- Carries the upper run of a parcel sorter's belt, which slides on it at up to 2.2 m/s, both ways.
- Datum: centre of the deck at the belt's underside; x along the belt, y across, depths downward.
- Three cross members support it from below, at x −248 to −218, −5 to 25 and 218 to 248. Their tops lie at depth 2, their ends at y 218.
- The outer two have M5 nuts in their outward faces (x ±248) at y ±80 and ±160, depth 17.5.
- A side plate stands at y 220. Its M6 screws (x −223, 0, 223) and 3 mm pins (x −210, −13, 210) cross into the members at depth 25.
- The belt has a guide rib, 6 wide and 4 deep, at y −193.5. Another piece supports the belt beyond it.
- A roller comes as near as x 275.
- Load: 300 N anywhere. The deck also travels upside down.
- Needed: 1,500 a year.

A wide, smooth face that mustn't wear under a sliding belt suits one sheet: 2 mm 5052 aluminium, laser cut, folded on three edges and hard anodised.

- The largest clear span is 213 mm. A 300 N line load in its middle gives 300 × 213 / 4 / 272 mm³ = 59 MPa. That is about a third of the sheet's yield, which leaves room for smaller, heavy parcels.
- Both ends fold down 33 mm. The fold gives the belt a 4 mm radius to run over, and the flange takes the M5 screws, so no screw head lies in the sliding face.
- The side flange sits against the side plate and is held by that plate's M6 screws. Its holes are level slots, 1.4 mm higher and 2.8 mm longer than the screws and pins are thick, because their place depends on several folds.
- The fourth edge stays flat and stops at y −187.5, 3 mm from the rib.
- The corners are left open: each flange stops 1 mm short of its neighbour's bend, so they fold without tearing.

The part in OpenSCAD (millimetres):

```openscad
// Slider bed. Z points up, and the belt's underside lies at z = 99.

$fn = 96;
eps = 0.01;

AXIS_Z = 74;
WEB_Y = 220;  // inner face of each side plate
ROLLER_D = 50;
ROLLER_L = 435;
SHEET_T = 2;
BEND_R = 2;
FOLD_PLAY = 1.4;  // round a screw whose place depends on two folds
BED_L = 500;
BED_Z = AXIS_Z + ROLLER_D / 2;
BED_END_Z = 66;
BED_SIDE_Z = BED_END_Z;
CORNER_GAP = 1;
RIB_SLOT_W = 12;  // between the bed and the piece beyond the belt's rib
MEMBER_PITCH = 223;
MEMBER_X = [-MEMBER_PITCH, 0, MEMBER_PITCH];
FRAME_SCREW_Z = AXIS_Z;  // the side plate's screws and pins
BED_SCREW_Y = [-160, -80, 80, 160];
BED_SCREW_Z = 81.5;
PIN_D = 3;
PIN_AT = 13;
MEMBER_WAY = [1, -1, -1];  // along X, the way that each channel opens
PIN_X = [for (i = [0:2]) MEMBER_X[i] + MEMBER_WAY[i] * PIN_AT];
END_Y = ROLLER_L / 2;
GROOVE_AT = 24;
RIB_Y = GROOVE_AT - END_Y;

edge_y = RIB_Y + RIB_SLOT_W / 2;
member_screw_d = 6;
screw_d = 5;
fold = SHEET_T + BEND_R + CORNER_GAP;

// Section of the bed's sheet between two sides, folded down at +end and,
// where start reaches it, at -end.
module sheet_section(start, end, bottom, t = SHEET_T, r = BEND_R) {
    bend_centres = 2 * [end - t - r, BED_Z - t - r];
    intersection() {
        difference() {
            offset(r = r + t) square(bend_centres, center = true);
            offset(r = r) square(bend_centres, center = true);
        }
        translate([start, bottom]) square([end - start, BED_Z - bottom]);
    }
}

module slot(between, d) {
    hull()
        for (x = [-between / 2, between / 2])
            translate([x, 0]) circle(d = d);
}

difference() {
    union() {
        // top and side fold
        rotate([90, 0, 90])
            linear_extrude(BED_L - 2 * fold, center = true)
                sheet_section(edge_y, WEB_Y, BED_SIDE_Z);

        // top and end folds
        translate([0, WEB_Y - fold, 0])
            rotate([90, 0, 0])
                linear_extrude(WEB_Y - fold - edge_y)
                    sheet_section(-BED_L / 2, BED_L / 2, BED_END_Z);
    }

    // slots for the side plate's screws and pins
    rotate([90, 0, 0])
        linear_extrude(2 * WEB_Y + 2 * eps, center = true) {
            for (x = MEMBER_X)
                translate([x, FRAME_SCREW_Z]) slot(FOLD_PLAY, member_screw_d + FOLD_PLAY);
            for (x = PIN_X)
                translate([x, FRAME_SCREW_Z]) slot(FOLD_PLAY, PIN_D + FOLD_PLAY);
        }

    // screw holes in the end folds
    for (y = BED_SCREW_Y)
        translate([0, y, BED_SCREW_Z])
            rotate([0, 90, 0])
                cylinder(h = BED_L + 2 * eps, d = screw_d + FOLD_PLAY, center = true);
}
```
